Hold a frameless motor behind a robot joint's reducer. Depths are from the reducer's flange face, mm.

- Reducer: flange Ø115, body Ø90 down to 27.5; twelve M4 screws on Ø102 run through into the link.
- Link: seat face at 6, then a Ø94 bore, 16 long. The reducer's 157 N·m peak passes into it here.
- Stator: Ø85, glued, from 42 to 55; its windings, Ø80, reach 5 further each way.
- Rotor bearing: 50 × 65 × 7, from 62.5 to 69.5, in line with the reducer.
- Brake: Ø88, against a face at 72.5, three M3 screws on Ø78.
- Three 1.3 mm phase leads must get out and run back past the brake within Ø94, since all of it goes in through the link's bore.
- The motor runs at 230 V: the housing needs a sure earth, with an M3 tag.
- 20 a year.

Reducer, stator and bearing must share one axis, or the rotor rubs. So all three seats are bored in one turned piece of 6061, which also leads the motor's heat into the link.

The 6 mm flange is clamped between reducer and link. At 157 N·m each of the twelve screws has to hold 157/0.051/12 = 257 N by friction. Behind it the outside is Ø93.96, a slip fit in the link. Inside, the steps go down from 90.02 for the reducer to 85.06 for the glued stator and 64.97 for the bearing, a 0.03 press. The wall round the reducer is only 2 mm, but it carries just the motor's and brake's own torque.

The tail narrows to Ø88, so the leads have 3 mm beside it. They leave through a 5.5 mm hole at the windings' rear end. Sharp edges would chafe the leads' insulation where they bend toward the brake. So the outer edge has a 0.5 mm radius, for which a 7 mm cutter clears the slope in front of the hole, and the inner one 0.2, since the floor lies only 0.25 behind the hole. A flat milled 3 deep takes the earth tag and keeps its screw within the bore. The whole piece stays bare, since a coating would break the earth.

The part in build123d (millimetres):

```python
"""Large motor housing."""

from collections import namedtuple
from build123d import *

X = Vector(1, 0, 0)
Y = Vector(0, 1, 0)
DOWN = (Align.CENTER, Align.CENTER, Align.MAX)
FLIP = Rot(180, 0, 0)
CLEAR = {3: 3.4, 4: 4.5, 5: 5.5, 6: 6.6, 8: 9, 10: 11}  # ISO 273 medium
LEAD = 0.5
SEAT_FIT = 0.03


def ring(pcd, count, z=0, start=0):
    return [Rot(0, 0, start + 360 * k / count) * Pos(pcd / 2, 0, z) for k in range(count)]


def lifted(places, height):
    return [place * Pos(0, 0, height) for place in places]


def flipped(places):
    return [place * FLIP for place in places]


OUTWARD = lambda x, y=0, z=0: Location(Plane((x, y, z), Y, X))  # a place whose z points along +X, and its x along +Y
Reducer = namedtuple("Reducer", "flange thick pcd screw body depth face low bore shaft output out_pcd out_count out_screw input in_pcd")
Motor = namedtuple("Motor", "stator stack gap journal bearing brake brake_pcd")
LARGE, LARGE_MOTOR = Reducer(115, 9, 102, 4, 90, 27.5, 21, -33.5, 29, 35, 76, 57, 12, 4, 42, 35.5), Motor(85, 13, 63, 50, 65, 88, 78)
MOUNT_T = 6
BEARING_W = 7
BRAKE_L = 18
stack_top = lambda r: r.low - 8.5
bearing_top = lambda r, m: stack_top(r) - m.stack - 7.5
tail = lambda r, m: bearing_top(r, m) - 10
flange_screws = lambda r: ring(r.pcd, 12, r.thick, 15)
brake_screws = lambda r, m: flipped(ring(m.brake_pcd, 3, tail(r, m) - BRAKE_L))
PHASE_WINDOW = 348
EARTH_FLAT = (3, 8)
motor_earth = lambda r, m: Rot(0, 0, PHASE_WINDOW - 30) * OUTWARD(m.brake / 2 - EARTH_FLAT[0], 0, tail(r, m) + EARTH_FLAT[1] / 2)


def profile(*points, rounds=()):
    """A half section to revolve about Z; rounds: (point, radius) pairs."""
    with BuildSketch() as sketch:
        Polygon(*points, align=None)
        for point, radius in rounds:
            fillet(sketch.vertices().sort_by_distance((*point, 0))[0], radius)
    return Plane.XZ * sketch.sketch


def patch(x0, x1, y0, y1, radius=0, plane=Plane.XY):
    with BuildSketch() as sketch:
        with Locations(((x0 + x1) / 2, (y0 + y1) / 2)):
            RectangleRounded(abs(x1 - x0), abs(y1 - y0), radius) if radius else Rectangle(abs(x1 - x0), abs(y1 - y0))
    return plane * sketch.sketch


def drill(places, d, depth):
    with Locations(*places):
        Cylinder(d / 2, depth, align=DOWN, mode=Mode.SUBTRACT)


r = LARGE
m = LARGE_MOTOR

outside, rim, seat, low = r.body / 2 + 1.98, r.flange / 2, bearing_top(r, m), tail(r, m)
shoulder, pilot, race = stack_top(r) - m.stack, r.body / 2 + 0.01, (m.bearing - SEAT_FIT) / 2
with BuildPart() as housing:  # its tail is as slim as the brake, so that the leads pass the link's bore
    revolve(profile((m.bearing / 2 - 2, low), (m.brake / 2, low), (m.brake / 2, shoulder - 3), (outside, shoulder), (outside, -MOUNT_T), (rim, -MOUNT_T), (rim, 0), (pilot + LEAD, 0), (pilot, -LEAD), (pilot, -r.depth - 1),
                    (m.stator / 2 + 0.03 + LEAD, -r.depth - 1), (m.stator / 2 + 0.03, -r.depth - 1 - LEAD), (m.stator / 2 + 0.03, shoulder), (m.stator / 2 - 1.4, shoulder), (m.stator / 2 - 1.4, seat),
                    (race + LEAD, seat), (race, seat - LEAD), (race, seat - BEARING_W), (m.bearing / 2 - 2, seat - BEARING_W)), Axis.Z)
    drill(lifted(flange_screws(r), -r.thick), CLEAR[r.screw], MOUNT_T)
    drill(lifted(brake_screws(r, m), -BRAKE_L), 3, 8.5)
    hole, inner = Rot(0, 0, PHASE_WINDOW) * OUTWARD(m.brake / 2, 0, seat + 3), m.stator / 2 - 1.4 - m.brake / 2  # the phase leads leave here; heights are from the tail's surface
    add(hole * Solid.revolve(profile((0, inner - 3), (2.75, inner - 3), (2.75, 0.02), (3.5, 0.02), (3.5, 3), (0, 3), rounds=[((2.75, 0.02), 0.5)]).face(), 360, Axis.Z), mode=Mode.SUBTRACT)  # with a round outer edge, cleared from the slope
    fillet(housing.edges().sort_by_distance((hole * Pos(0, 2.75, inner)).position)[0], 0.2)  # the inner edge, close to the floor
    extrude(patch(-20, 20, -EARTH_FLAT[1] / 2, EARTH_FLAT[1] / 2, 0, Plane(motor_earth(r, m))), EARTH_FLAT[0], mode=Mode.SUBTRACT)  # the earth tag's screw stays within the link's bore
    drill([motor_earth(r, m)], 3, 6)

result = housing.part
```
